Between a small servo motor and the cast frame of a robot arm goes a part that lets the fitter set the belt's tension.

Datum: motor axis, x along the belt, z = 0 on the frame's pads.

- Frame: two pads, 10 mm wide at y = ±25, with M4 threads at x = ±12.
- Motor on top, shaft down: 40 mm square flange 5 mm thick, 30 mm spigot 2.5 mm long, four M4 clearance holes on a 46 mm circle at 45°.
- A pulley with 24 mm rims is on the shaft before the unit is lowered in.
- Adjustment: 1.5 mm each way along x. Peak belt pull 100 N.
- Sheet-metal legs stand on both sides, with inner faces at y = ±32.
- Dry, indoors; 1,500 a year.

A flat plate does this, laser cut from 5 mm S235 steel, tapped and zinc plated. Steel is chosen because the motor's screws have only the plate's thickness to hold in: an M4 x 10 through the 5 mm flange gets 5 mm of thread.

The plate measures 46 x 63 mm. The 63 mm spans both pads and leaves 0.5 mm to each leg. The slots run along the belt, so adjustment doesn't use up that gap.

Four slots, 4.5 mm wide with 3 mm between their end centres, give the 1.5 mm each way. At y = ±25 they lie outside the motor's flange, so a key reaches the screws from above with the motor in place.

The 30.2 mm hole takes the spigot with a little clearance, which is enough because the belt's tension sets the position anyway. It also passes the 24 mm rims, so the plate can come off the motor with the pulley in place.

CAD program (CadQuery, mm):

```python
"""Roll motor plate."""

import cadquery as cq

CLEAR = {3: 3.4, 4: 4.5, 5: 5.5, 8: 9}


def both_sides(*points):
    return [(x, side * y) for x, y in points for side in (1, -1)]


FRAME_40 = dict(side=40, spigot=30, spigot_h=2.5, circle=46, screw=4, flange=5, shaft=8, shaft_l=25, journal=8, step=2.5, rotor=18,
                bearing=(19, 6), key=(14, 2), key_top=4.8)
ROLL_X = -75.4
ROLL_SCREWS = both_sides((ROLL_X - 12, 25), (ROLL_X + 12, 25))
TENSION = 3
ROLL_PLATE = (46, 63, 5)


def about(points, x):
    return [(px - x, py) for px, py in points]


size = ROLL_PLATE
frame = FRAME_40
slots = about(ROLL_SCREWS, ROLL_X)

length, width, thickness = size
plate = (
    cq.Workplane("XY")
    .box(length, width, thickness, centered=(True, True, False))
    .edges("|Z")
    .fillet(4)
    .faces(">Z")
    .workplane(origin=(0, 0, 0))
    .hole(frame["spigot"] + 0.2)
    .faces(">Z")
    .workplane(origin=(0, 0, 0))
    .pushPoints(slots)
    .slot2D(TENSION + CLEAR[4], CLEAR[4])
    .cutThruAll()
    .faces(">Z")
    .workplane(origin=(0, 0, 0))
    .polarArray(frame["circle"] / 2, 45, 360, 4)
    .hole(frame["screw"])
)

result = plate
```
